When a gripper opens, its sliding jaw must be caught softly at the beam's end. Two shock absorbers do this, one under each of the beam's tubes. Design the holder; both are alike, so 800 a year.

Datum: the lower edge of the beam's 6 mm end plate, on the tube's centreline; y up.
- The end plate has two M6 threads at y = 16 and 40.
- The absorber is an M16 × 1.5 screw-in type with 8 mm stroke and a nut 22 mm across flats. It must meet the jaw's plate at y = −54.
- The jaw pushes outward, away from the beam.

The jaw weighs 45 kg and arrives at 200 mm/s. Its air cylinder is throttled; with the throttles wide open its thrust adds up to 1.5 kN on each absorber until the cylinder reaches its own end. Coolant mist and chips.

The absorber hangs 70 mm below the nearer screw, so the holder is a small flat cantilever: 36 × 126 × 12 mm in S235, cut by laser. It has two 6.6 mm holes and an M16 × 1.5 thread tapped through in a jig. The thread lets the absorber be set for depth and locked with its nut. The plate reaches 18 mm below the thread's centre and 14 mm above the upper screw, and its corners are rounded by 4 mm.

The jaw's own energy is small: ½ × 45 × 0.2² = 0.9 J, or about 0.06 kN on each absorber over 8 mm.

The wide-open throttle sets the thickness. It puts 1.5 kN × 70 mm = 105 Nm on the 29.4 mm of width left beside the lower screw. In a plate of 8 mm this would give about 335 MPa, above the yield of S235, and the plate would bend. At 12 mm the same 105 Nm gives about 150 MPa, which S235 bears, so the plate's strength doesn't depend on how the throttles are set. Its two screws are M6 × 20, to reach through the plate's 12 mm and the end plate's 6 mm of thread. The model below doesn't include the screws.

CAD program (OpenSCAD, mm):

```openscad
// Rail stop.

$fn = 96;

CLEAR_M6 = 6.6;
RAIL_STOP_THICK = 12;  // bears the cylinder's thrust with the throttles wide open
EPS = 0.01;

RAIL_STOP_HOLES = [[0, 16], [0, 40]];
SHOCK_ABSORBER = [0, -54];
SHOCK_ABSORBER_THREAD = 16;  // M16 x 1.5

module oblong(x0, x1, y0, y1, radius) {
    offset(r = radius)
        offset(delta = -radius)
            translate([x0, y0])
                square([x1 - x0, y1 - y0]);
}

module hole(d, z0, z1, places) {
    for (p = places)
        translate([p[0], p[1], z0 - EPS])
            cylinder(d = d, h = z1 - z0 + 2 * EPS);
}

module rail_stop() {
    difference() {
        linear_extrude(height = RAIL_STOP_THICK)
            oblong(-18, 18, -72, 54, 4);
        hole(CLEAR_M6, 0, RAIL_STOP_THICK, RAIL_STOP_HOLES);
        hole(SHOCK_ABSORBER_THREAD, 0, RAIL_STOP_THICK, [SHOCK_ABSORBER]);
    }
}

rail_stop();
```
